- Carries three electronic modules above the power board in the middle of a spraying drone.
- Datum: centre of the board, x and y in its plane.
- Stands on four 6 mm spacers with M3 screws at (±39, ±22.5), 14 mm above the board.
- Flight controller: 53 x 40 mm, 56 g, centred at (0, 0).
- Power module: 40 x 26 mm, 30 g, at (0, 57).
- Radio receiver: 36 x 18 mm, 12 g, at (0, -61).
- All three are held by foam tape and need flat support.
- Arm clamps stand all round, their inner faces 85 mm from the centre. Arm leads come in through them and plug into the board's rim, 52 mm from the centre.
- Vibration from six rotors; sheltered from spray.
- 2,000 a year.

The modules weigh only 98 g together, so flatness and room for leads matter more than strength. A plate routed from 2 mm phenolic laminate gives both, needs no mould and doesn't conduct above a live board.

The outline follows the modules. The middle is 90 mm wide, to reach the four screws at x = ±39. Fore and aft it narrows to 40 and 42 mm, just over the widths of the receiver and the power module. The open corners beside these two tongues leave room over the board's rim for the arm leads.

The tongues end at y = ±72, 2 mm beyond the outer edges of the modules. Their corners lie less than 75 mm from the centre, well inside the clamps at 85 mm. Corners have a 4 mm radius, which a router cutter leaves easily. The four holes are 3.4 mm, a normal clearance for M3.

The model, in CadQuery:

```python
"""Shelf. Carries the avionics over the distribution board.
z = 0 is the shelf's underside, 14 mm above the board; x and y start at the board's centre."""

import cadquery as cq

CLEAR = {2.5: 2.9, 3: 3.4, 4: 4.5, 5: 5.5}  # clearance holes
BOARD_HOLES = [(x, y) for x in (-39, 39) for y in (-22.5, 22.5)]
SHELF_T = 2


def both_sides(half):
    """A whole outline from its +x half, which runs from nose to tail."""
    return half + [(-x, y) for x, y in reversed(half) if x]


half = [(20, -72), (20, -36), (45, -27), (45, 27), (21, 36), (21, 72)]
shelf = (
    cq.Workplane("XY")
    .polyline(both_sides(half))
    .close()
    .extrude(SHELF_T)
    .edges("|Z")
    .fillet(4)
    .faces(">Z")
    .workplane(origin=(0, 0, 0))
    .pushPoints(BOARD_HOLES)
    .hole(CLEAR[3])
)

result = shelf
```
